- Bottom plate of a small two-wheeled indoor robot; everything in the lower body stands on it.
- Datum: the middle of the wheel axle seen from above, x to the left, y to the rear.
- Four 16 mm square posts stand at x ±126, y -71 and 126, each with an M5 thread up its end.
- Two gear cases stand on feet 59 mm long in y, from x 97 to 123 on each side, with M5 threads at x ±110, y ±20.
- Each case passes on a wheel load of 142 N, acting at x ±160.5.
- A 6 kg battery, 181 × 167 mm, lies between the cases. Its strap is held by M4 screws from above at x ±110, y 76.
- Side plates have their inner faces at x ±134. A frame stands behind the rear posts, with its front face at y 134.
- Indoors and dry. Five a year.

The wheels set the thickness, since they stand outboard of the feet and try to bend the plate. At a foot's inner edge the moment is at most 142 N × 63.5 mm = 9.0 N m. Over the foot's 59 mm length, 4 mm sheet sees 57 MPa. With 2 mm it would be about 230 MPa, above the 190 MPa yield of 5052-H32.

So it is a flat 4 mm plate, laser-cut, tumbled and powder-coated. It measures 267 × 216 mm: 0.5 mm clear of each side plate, level with the rear faces of the posts, and 3 mm past their front faces.

Posts and gear cases are screwed from below through eight 5.5 mm holes, which leave 0.5 mm of play to line up the parts. The strap's screws come from above, so their two holes are tapped M4 in the plate. No loose nuts are then needed under the robot.

CAD program (CadQuery, mm):

```python
"""Floor."""

import cadquery as cq

SIDES = (1, -1)
M4 = 4
CLEAR = {1.6: 1.8, 2: 2.4, 2.2: 2.5, 2.5: 2.9, 3: 3.4, 4: 4.5, 5: 5.5, 6: 6.6}  # clearance holes, by screw size
SHEET = 2
PLATE = 4
BODY_X = 136
FLOOR_FRONT = -82
POST = 16
POST_X, POST_FRONT, POST_REAR = BODY_X - SHEET - POST / 2, -71, 126
POSTS = [(side * POST_X, y) for y in (POST_FRONT, POST_REAR) for side in SIDES]
INNER_X = BODY_X - SHEET - 0.5
FRAME_RISER = POST_REAR + POST / 2
STRAP_Y = (76, 165)
STRAP_SCREW_X = 110
CASE_Z = 97
CASE_T = 26
FOOT_SCREWS = [(x, CASE_T / 2) for x in (-20, 20)]  # along the foot, and across it

FOOT_HOLES = [(side * (CASE_Z + across), along) for side in SIDES for along, across in FOOT_SCREWS]

floor = (
    cq.Workplane("XY", origin=(0, (FRAME_RISER + FLOOR_FRONT) / 2, 0))
    .rect(2 * INNER_X, FRAME_RISER - FLOOR_FRONT)
    .extrude(PLATE)
    .edges("|Z")
    .fillet(2)
    .faces(">Z")
    .workplane(origin=(0, 0, 0))
    .pushPoints(POSTS + FOOT_HOLES)
    .hole(CLEAR[5])
    .pushPoints([(side * STRAP_SCREW_X, STRAP_Y[0]) for side in SIDES])
    .hole(M4)
)

result = floor
```
